- Closes a small electronics box on a moving robot column against dust and knocks. A fitter must be able to take it off with one key.
- Datum: centre of the box's tray, underside z = 0, which stands on a flat machined face.
- Tray: 153 long in x, 146 wide in y. Its two long walls are 85 high; both ends and the top are open.
- Each long wall has two M5 nuts behind it, at x ±50, z 74.
- A round socket, 28 mm across, stands out of the −y wall at x 30, z 45. Its cable stays plugged in.
- No load but vibration and a careless hand.
- 20 a year, in a dry hall.

The tray lacks two ends and a top, so one folded sheet supplies all three. I use 2 mm DC01, laser cut, folded and powder coated.

The end flaps run down to 1 mm above the machined face, so the lid hangs on its screws and never rocks on that face. They clear the tray by 0.5 mm at each end. The top's inside lies at z 88, 3 mm above the tray's walls.

The long sides get only short lips, 24 mm deep. They reach z 66, which covers the nuts and stops 7 mm above the socket, so the cable need not be unplugged. Four 5.5 mm holes take M5 button screws.

The lips lie on the tray without play, and the powder on both makes that a squeeze of some 0.15 mm a side. The lips are too short to spring, but the tray's walls, of 2 mm steel and free at both ends, give 0.1 mm for about 10 N at their top. The fitter presses them in to start the lid, and the screws pull walls and lips together. The corners stay open where the bends meet. The tray's walls stand behind the gaps only up to z 85, so at each corner a hole of about 4 x 3 mm leads over the wall into the box: the bare sheet would keep out fingers but not coarse dust. So, after coating, I have a self-adhesive strip of soft closed-cell foam, 10 wide, 5 thick and 154 long, stuck under the top along each lip, from one end flap to the other. The fitter pushes the lid down by hand until the screws meet their nuts; the tray's walls then press 2 mm into the foam, and it fills the four holes. That keeps out fingers and coarse dust, but not a water jet.

The part in FreeCAD (millimetres):

```python
"""Converter lid."""

import FreeCAD as App
import Part
from FreeCAD import Vector

SHEET, BEND_R = 2, 2
CLEAR = {3: 3.4, 4: 4.5, 5: 5.5, 6: 6.6, 8: 9, 10: 11, 12: 13.5, 16: 17.5, 20: 22, 24: 25}
WAYS = {"+Y": Vector(0, 1, 0), "-Y": Vector(0, -1, 0)}


def holes(way, at, points, d, depth):
    """Plain holes that come with the blank: cut by the laser, cored, or part of a bought piece."""
    return [Part.makeCylinder(d / 2, depth, Vector(x, at, z), WAYS[way] * -1) for x, z in points]


def bent(half, low, top, length, t=SHEET, r=BEND_R):
    """A sheet folded down at x = -half and x = half, centred along Y."""
    y = -length / 2
    section = [
        (half, low), (half, top), (-half, top), (-half, low),
        (t - half, low), (t - half, top - t), (half - t, top - t), (half - t, low),
    ]
    wire = Part.makePolygon([Vector(x, y, z) for x, z in section + section[:1]])
    sheet = Part.Face(wire).extrude(Vector(0, length, 0))
    for z, radius in ((top, r + t), (top - t, r)):
        # the two long edges at this height, one at each fold
        folds = [
            e for e in sheet.Edges
            if abs(e.CenterOfMass.z - z) < 1e-4
            and abs(e.CenterOfMass.y) < 1e-4
            and abs(e.CenterOfMass.x) > half - t - 1e-4
        ]
        sheet = sheet.makeFillet(radius, folds)
    return sheet


RDC_L = 158
RDC_W = 150
RDC_H = 90
RDC_LID_SCREWS = [(-50, 74), (50, 74)]

a, b = RDC_L / 2, RDC_W / 2
lid = bent(a, 1, RDC_H, 2 * (b - 4))
lips = bent(b, 66, RDC_H, 2 * (a - 6))  # foam strips of 10 x 5, stuck under the top along these lips, fill the open corners
lips.rotate(Vector(0, 0, 0), Vector(0, 0, 1), 90)
lid = lid.fuse(lips).removeSplitter()
for way, y in (("-Y", -b), ("+Y", b)):
    lid = lid.cut(holes(way, y, RDC_LID_SCREWS, CLEAR[5], SHEET))

result = lid
Part.show(result)
```
